At the rear of a short gearmotor, a round sensor board reads a magnet in the end of the motor's shaft. This part carries the board and closes the motor. It sits on the back face of a brake 76 mm in diameter, which is the datum; three M4 screws on a 66 mm circle run on through the brake. The shaft's end stands 1 mm behind the datum. The board is 44 mm in diameter and 1.6 mm thick, has two M2.5 screws 18 mm either side of the axis, and must face the magnet across 2 mm. Its 3 mm cable leaves sideways. Everything, screw heads included, must fit within 15 mm behind the brake. The surroundings are dusty and sometimes damp, and 3,000 are needed a year.

What counts is the distance from magnet to board, so one piece sets it: the seat for the board is turned in the same chucking as the face that meets the brake. I choose 6061 aluminium, which machines quickly and takes the small threads.

The lid is a 76 mm disc, 9 mm thick. A 45 mm pocket, 4.6 mm deep, takes the board. With its 1.6 mm thickness the board's front then lies 3 mm behind the brake, which is 2 mm from the magnet. The middle is sunk another 1.4 mm over 30 mm, so the board's underside stays clear of metal and rests only on a ring. That ring holds the two M2.5 threads. A 3 mm floor closes the back; the two threads run out through it, and their screws plug them.

The three long brake screws also clamp the lid, so it needs none of its own. With their 4 mm heads the whole takes 13 mm. A notch of 6 x 4 mm lets the cable out and is sealed with silicone.

The part in CadQuery (millimetres):

```python
"""Encoder lid. z runs along the motor's axis from the gearmotor's output face; the brake's back face, the datum, lies at z = -122, and the lid reaches from there to -131."""

import cadquery as cq

CLEAR = {2.5: 2.9, 3: 3.4, 4: 4.5, 5: 5.5, 6: 6.6, 8: 9, 10: 11}
LEAD_IN = 0.5
BRAKE_CIRCLE = 66
BRAKE_BACK = -122
LID_BACK = -131
ENCODER_Z, ENCODER_D, ENCODER_SCREWS = -126.6, 44, [(-18, 0), (18, 0)]
LID_NOTCH, LID_RECESS = (6, 4), 30

lid = (
    cq.Workplane("XY", origin=(0, 0, LID_BACK))
    .circle(76 / 2)
    .extrude(BRAKE_BACK - LID_BACK)
    .faces("<Z").edges().chamfer(1)
    .faces(">Z").workplane(origin=(0, 0, BRAKE_BACK))
    .hole(ENCODER_D + 1, BRAKE_BACK - ENCODER_Z)
    .faces(">Z").edges().chamfer(LEAD_IN)
    .faces(">Z").workplane(origin=(0, 0, BRAKE_BACK))
    .hole(LID_RECESS, BRAKE_BACK - ENCODER_Z + 1.4)
)

top = cq.Workplane("XY", origin=(0, 0, BRAKE_BACK))
notch = top.center(0, -30).rect(LID_NOTCH[0], 20).extrude(-LID_NOTCH[1])
lid = lid.cut(notch)  # for the encoder's cable, which is sealed in with silicone

lid = (
    lid.faces(">Z").workplane(origin=(0, 0, BRAKE_BACK))
    .polarArray(BRAKE_CIRCLE / 2, 90, 360, 3)
    .hole(CLEAR[4])
    .faces(">Z").workplane(origin=(0, 0, BRAKE_BACK))
    .pushPoints(ENCODER_SCREWS)
    .hole(2.5)
)

result = lid
```
